We need the open-topped body of a drone's slide-in battery, 100,000 a year. Positions in mm run from the middle of its lower front edge, y toward the tail. It holds a cell of 32 x 52 x 12 from y 22.5, its long edges rounded to 2.5, and ahead of it a 32 x 16 x 1 board with its underside at height 11.4 and 1.4 mm screws at (±12.4, 14.6). The cell's 1.2 mm leads run to the board at x -8 and 8.6, the thin ones of its thermistor at x 14.6. On the board's front edge sit a power socket 11 wide and 3.6 high at x -5.5 and a USB-C socket 8.94 wide at x 8.5. The charger sheds about 0.65 W, which should stay off the cell. The pack slides in a tunnel 35.8 wide and 17.6 high that ends at y 70; 45° fillings in its floor corners start 15.5 from the middle. Upside down, the pack must not enter. A 1 mm lid closes it for good at height 16.2; the lid's 12 wide catch dips by 2.8 at the tail. Fingers pull the pack out.

The tunnel's filled corners give the key. I bevel the case's lower edges at 45° from 15.2 mm either side of the middle, which clears the fillings. The upper edges stay square, so an upside-down pack stops at the mouth.

It is an ABS moulding 35 mm wide and 80 mm long, with 1.2 mm sides and a 1 mm floor. The length leaves 10 mm outside the tunnel, and three ribs on each side there give the fingers a hold.

The board ends 5.1 mm ahead of the cell. A partition stands in that gap, with slots for the cell's leads, and keeps the charger's warmth back. Two bosses and two short ribs carry the board, the ribs right under the sockets where plugs push.

The socket openings are notches open to the top, so the mould needs no slide and the board drops in with its sockets fitted. A notch 3.6 mm deep in the tail's rim lets the catch dip.

The part in FreeCAD (millimetres):

```python
"""Battery case. Closed but for its top, its two sockets and the latch; its ribbed tail stands out of the hull as a grip."""

import math
import FreeCAD as App
import Part
from FreeCAD import Vector

WALL = 1.0
SHELL = 1.2
DRAFT = 1.0
FINE_DRAFT = 0.6  # walls, ribs and bosses
PLAY = 0.1
SMALL = {"pilot": 1.1, "boss": 3.1}
PACK = (35, 80, 17.2)
PACK_SOLE = 15.2
GRIP_YS, GRIP = (72.8, 75.2, 77.6), (1.2, 1.3)
PARTITION_Y = 18.9
PARTITION_TOP = 14
PACK_BOARD = (32, 16, 1.0)
PACK_BOARD_Y = 9.4
PACK_BOARD_Z = 11.4
PACK_SCREWS, CELL_PADS, SENSOR_PADS = [(12.4, 5.2), (-12.4, 5.2)], [(-8, 4.6), (8.6, 4.6)], [(14.6, 1.8), (14.6, 0)]
SOCKET, SOCKET_X, USB_X, USB_W = (11, 7, 3.6), -5.5, 8.5, 9.4  # the USB-C receptacle's shell is 8.94 x 3.26
LATCH_HALF = 6
PACK_TOP = PACK[2] - WALL
LATCH_NOTCH = 3.6


def slope(degrees):
    return math.tan(math.radians(degrees))


def centred(size, x=0, y=0):
    return (x - size[0] / 2, x + size[0] / 2, y - size[1] / 2, y + size[1] / 2)


def inset(outline, by):
    """The outline with each of its sides moved inward."""
    x0, x1, y0, y1 = outline
    return (x0 + by, x1 - by, y0 + by, y1 - by)


def sketch(outline, z=0, r=0):
    """An outline (x0, x1, y0, y1) at height z, its corners rounded to r."""
    x0, x1, y0, y1 = inset(outline, r)
    corners = [Vector(x1, y0, z), Vector(x1, y1, z), Vector(x0, y1, z), Vector(x0, y0, z)]
    if not r:
        return Part.makePolygon(corners + corners[:1])
    arcs = [
        Part.makeCircle(r, corner, Vector(0, 0, 1), start, start + 90)
        for corner, start in zip(corners, (270, 0, 90, 180))
    ]
    edges = []
    for arc, following in zip(arcs, arcs[1:] + arcs[:1]):
        edges += [arc, Part.makeLine(arc.Vertexes[-1].Point, following.Vertexes[0].Point)]
    return Part.Wire(edges)


def pad(outline, z0, z1, draft=DRAFT, r=0):
    """Extrudes an outline from z0 to z1; it narrows on the way by the draft."""
    lean = abs(z1 - z0) * slope(draft)
    return Part.makeLoft([sketch(outline, z0, r), sketch(inset(outline, lean), z1, r and r - lean)], True, True)


def boss(spots, d, z0, z1, draft=FINE_DRAFT):
    """Round bosses from z0, where they are d across, to z1."""
    radii = [d / 2, d / 2 - abs(z1 - z0) * slope(draft)][:: 1 if z1 > z0 else -1]
    return [Part.makeCone(radii[0], radii[1], abs(z1 - z0), Vector(x, y, min(z0, z1))) for x, y in spots]


def hole(spots, d, z0, z1):
    return [Part.makeCylinder(d / 2, z1 - z0, Vector(x, y, z0)) for x, y in spots]


def pack_outline(wall=0):
    return inset(centred(PACK, 0, PACK[1] / 2), wall)


def pack_spots():
    return [(x, y + PACK_BOARD_Y) for x, y in PACK_SCREWS]


def pack_form(wall, floor):
    """The case as a solid, so far under its skin."""
    sole = PACK_SOLE - math.sqrt(2) * floor
    form = pad(pack_outline(wall), PACK_TOP, floor, FINE_DRAFT, r=2 - wall)
    side = [
        Vector(sole - 1, -1, -1),
        Vector(sole + PACK[2], -1, PACK[2]),
        Vector(-sole - PACK[2], -1, PACK[2]),
        Vector(1 - sole, -1, -1),
    ]
    profile = Part.Face(Part.makePolygon(side + side[:1])).extrude(Vector(0, PACK[1] + 2, 0))
    return form.common(profile)


port_z = PACK_BOARD_Z + PACK_BOARD[2] - PLAY

partition = pad(
    (-PACK[0], SENSOR_PADS[0][0] - WALL, PARTITION_Y - SHELL / 2, PARTITION_Y + SHELL / 2),
    PARTITION_TOP, 0, -FINE_DRAFT,
)
for x, _ in CELL_PADS:
    partition = partition.cut(pad(centred((1.6, 3), x, PARTITION_Y), 3.5, PACK_TOP, -DRAFT))
partition = partition.common(pack_form(WALL / 2, WALL / 2))

grips = [
    pad(centred(GRIP, x, y), PACK_TOP, 3, FINE_DRAFT)
    for y in GRIP_YS
    for x in (PACK[0] / 2, -PACK[0] / 2)
]
case = pack_form(0, 0).fuse(grips)
case = case.cut(pack_form(SHELL, WALL))

# a partition keeps the charger's warmth off the cell; the cell's leads lie in its slots, and the thermistor's pass its end
inner = [partition]
inner += boss(pack_spots(), SMALL["boss"], PACK_BOARD_Z, WALL - PLAY, -FINE_DRAFT)
cuts = hole(pack_spots(), SMALL["pilot"], PACK_BOARD_Z - 7, PACK_BOARD_Z + 1)
for x in (SOCKET_X, USB_X):
    inner.append(pad((x - SHELL / 2, x + SHELL / 2, 0.7, 3), PACK_BOARD_Z, WALL - PLAY, -FINE_DRAFT))
for x, w in ((SOCKET_X, SOCKET[0] + 0.2), (USB_X, USB_W)):
    cuts.append(pad((x - w / 2, x + w / 2, -1, 1.5), port_z, PACK[2], -DRAFT))
latch_z = PACK_TOP - LATCH_NOTCH
cuts.append(Part.makeBox(2 * LATCH_HALF + 1, 3, PACK[2] - latch_z, Vector(-LATCH_HALF - 0.5, PACK[1] - 2, latch_z)))
case = case.fuse(inner).cut(cuts)

result = case.removeSplitter()
Part.show(result)
```
